In a four-cell battery pack, each 21700 cell must be joined at its inner end to the circuit board below it. Take the board's top as zero: the cell's axis lies 11.2 mm above it, and the cell's flat end stands square to the board. The opposite cell's end is 16 mm away, and its own connection needs the same space. On plus poles, an insulating ring with an 11 mm opening covers the can's rim; the pole within it is 9 mm across and stands 0.1 mm above the ring.

All cells are in series, so each joint carries the whole pack's current: 18 A for long spells and 57 A for a second. The joint to the cell has to be made without heating it through. 40,000 a year.

An angle of copper strip does this: a leg against the cell's end and a foot on the board. Copper keeps the loss small. A strip 7 x 0.3 mm has 2.1 mm² of section, and over some 15 mm of path that is about 0.12 milliohm, so 18 A makes 0.04 W and 57 A makes 0.4 W.

The thickness is also set by the joint. At 0.3 mm a laser can weld through the strip onto the cell in a moment, while the foot is soldered to the board before the cell is there. The leg is 15 mm high, so it passes the cell's axis by nearly 4 mm and leaves room for the welds. On a plus pole it crosses the ring, which keeps it off the can's rim.

The foot reaches 4 mm from the leg, so two facing feet still leave over 7 mm between them. At 40,000 a year the tab is blanked and bent from strip, with an inside radius of 0.3 mm, equal to its thickness.

The model, in FreeCAD:

```python
"""Cell tab. Y runs up from the board's top, X toward the cell from the middle of the leg's thickness, Z along the bend from the middle of the strip's width."""

import math
import FreeCAD as App
import Part
from FreeCAD import Vector

TAB_T = 0.3
TAB_FOOT = 4
TAB_HEIGHT = 15
CELL_TAB_W = 7

width = CELL_TAB_W
z0 = -width / 2
bend = Vector(-1.5 * TAB_T, 2 * TAB_T, z0)
diagonal = Vector(math.sqrt(0.5), -math.sqrt(0.5), 0)

foot_bottom = Vector(-TAB_FOOT, 0, z0)
foot_top = Vector(-TAB_FOOT, TAB_T, z0)
leg_outer = Vector(TAB_T / 2, TAB_HEIGHT, z0)
leg_inner = Vector(-TAB_T / 2, TAB_HEIGHT, z0)

outer_start = bend + Vector(0, -2 * TAB_T, 0)
outer_end = bend + Vector(2 * TAB_T, 0, 0)
inner_start = bend + Vector(TAB_T, 0, 0)
inner_end = bend + Vector(0, -TAB_T, 0)

rim = Part.Wire([
    Part.LineSegment(foot_bottom, outer_start).toShape(),
    Part.Arc(outer_start, bend + diagonal * (2 * TAB_T), outer_end).toShape(),
    Part.LineSegment(outer_end, leg_outer).toShape(),
    Part.LineSegment(leg_outer, leg_inner).toShape(),
    Part.LineSegment(leg_inner, inner_start).toShape(),
    Part.Arc(inner_start, bend + diagonal * TAB_T, inner_end).toShape(),
    Part.LineSegment(inner_end, foot_top).toShape(),
    Part.LineSegment(foot_top, foot_bottom).toShape(),
])
strip = Part.Face(rim).extrude(Vector(0, 0, width))

result = strip
Part.show(result)
```
